This part holds one diamond-faced steel disk inside a sealed cleanroom bag until a technician lifts it out.

- The disk weighs 0.43 kg and lies diamonds down. Measure from its axis and its flat lower face, 100 mm across.
- Diamonds lie within a diameter of 98.7 mm and stand 0.2 mm below that face. They must stay 0.5 mm clear of everything.
- Outside the face, a bare bevel rises at 20° to the 108 mm rim, 1.46 mm up. The back is 6.3 mm up.
- A gloved finger and thumb, each 14 mm thick, must grip the rim from opposite sides and lift straight up.
- The disk's back must be visible from above.
- Room in the bag: 160 × 170 × 20 mm.
- It must be cheap and shed no particles. The shop has no trimming dies.
- Quantity: 20,000 a year.

The diamonds must stay clear, so the disk rests by its bare bevel on a 20° conical seat around a deep well. The diamonds hang 6.9 mm above the floor and about 1 mm from the well's side. The pocket wall leaves roughly 1 mm of play around the rim.

Two finger recesses interrupt the seat and go 5 mm below the rim's lower edge, with about 15 mm of room outside it. They point at the corners: across the width they would reach 70.5 mm from the centre and break out of the 124 mm wide deck.

Clear PETG sheet, vacuum formed over a single tool, is cheap and ample for a 4.2 N disk. The wall is 0.5 mm. Sides lean at least 5° and corners are rounded, so the tray releases from the tool and the sheet is not overstretched. A flat flange of 142 × 148 mm lets a router trim it without a die. The cut leaves burrs and dust, so the edge must be deburred and the tray washed before it goes into the bag. The deck stands 2.6 mm above the disk's back and shields it.

The model, in CadQuery:

```python
"""Tray, standing on z = 0. The disk's flat lower face lies at z = 7.58. Sizes are those of the tray's underside."""

import cadquery as cq
from math import radians, tan

DISK_D = 108
BEVEL_ANGLE = 20  # of the disk's bevel and the seat under it
BEVEL_SLOPE = tan(radians(BEVEL_ANGLE))
WALL, DRAFT, EDGE_R, FLOOR_R = 0.5, 5, 1, 2
DRAFT_SLOPE = tan(radians(DRAFT))
DECK_Z = 16
FLANGE = 142, 148, 8  # width, length, corner radius
LEDGE = 132, 138, 5, 11  # the same, and height
DECK = 124, 132, 4, DECK_Z
POCKET_D = 112
FINGER_D, FINGER_ANGLE, FINGER_BLEND = 33, -45, 1.5
FINGER_Z = 3.5  # fingertips reach under the disk's rim
SEAT_W, SEAT_Z = 3, 8.5  # a cone under the bevel keeps the diamonds off the floor
WELL_D = 96
TOOL_W, TOOL_T = 180, 10  # the tool's base plate


def rounded_rect(width, length, corner):
    return cq.Sketch().rect(width, length).vertices().fillet(corner)


def tray_tool():
    """The forming tool, whose top is the tray's underside."""
    seat_r = POCKET_D / 2 - (DECK_Z - SEAT_Z) * DRAFT_SLOPE
    finger_depth = DECK_Z - FINGER_Z
    tool = cq.Workplane("XY", origin=(0, 0, -TOOL_T)).box(
        TOOL_W, TOOL_W, TOOL_T, centered=(True, True, False)
    )
    for width, length, corner, height in (LEDGE, DECK):
        grow = height * DRAFT_SLOPE
        tool = tool.union(
            cq.Workplane("XY")
            .placeSketch(rounded_rect(width + 2 * grow, length + 2 * grow, corner + grow))
            .extrude(height, taper=DRAFT)
        )
    # every level edge but the plate's own
    tool = (
        tool.edges()
        .filter(lambda e: e.BoundingBox().zlen < 0.01 and e.Length() < FLANGE[1])
        .fillet(EDGE_R)
    )

    pocket = (  # well, seat and wall
        cq.Sketch()
        .polygon(
            [
                (0, 0),
                (WELL_D / 2, 0),
                (DISK_D / 2 - SEAT_W, SEAT_Z - SEAT_W * BEVEL_SLOPE),
                (seat_r, SEAT_Z + (seat_r - DISK_D / 2) * BEVEL_SLOPE),
                (POCKET_D / 2, DECK_Z),
                (0, DECK_Z),
                (0, 0),
            ]
        )
        .vertices(cq.selectors.BoxSelector((1, -1, -1), (POCKET_D, DECK_Z - 1, 1)))
        .fillet(FLOOR_R)
    )
    tool = tool.cut(
        cq.Workplane("XZ").placeSketch(pocket).revolve(360, (0, 0, 0), (0, 1, 0))
    )

    finger = (
        cq.Workplane(
            obj=cq.Solid.makeCone(
                FINGER_D / 2 - finger_depth * DRAFT_SLOPE, FINGER_D / 2, finger_depth
            )
        )
        .faces("<Z")
        .edges()
        .fillet(FLOOR_R)
        .val()
    )
    fingers = (  # two recesses through the seat
        cq.Workplane("XY", origin=(0, 0, FINGER_Z))
        .polarArray(DISK_D / 2, FINGER_ANGLE, 360, 2)
        .eachpoint(lambda loc: finger.moved(loc))
    )
    tool = tool.cut(fingers)
    tool = tool.edges("%BSPLINE").fillet(FINGER_BLEND)  # where they meet the pocket

    deck = tool.faces(">Z").val()
    rim = [edge for wire in deck.innerWires() for edge in wire.Edges()]
    return tool.newObject(rim).fillet(EDGE_R)


tool = tray_tool()
trim = cq.Workplane("XY").placeSketch(rounded_rect(*FLANGE)).extrude(2 * DECK_Z)  # trim line

result = tool.solids().shell(WALL).intersect(trim)
```
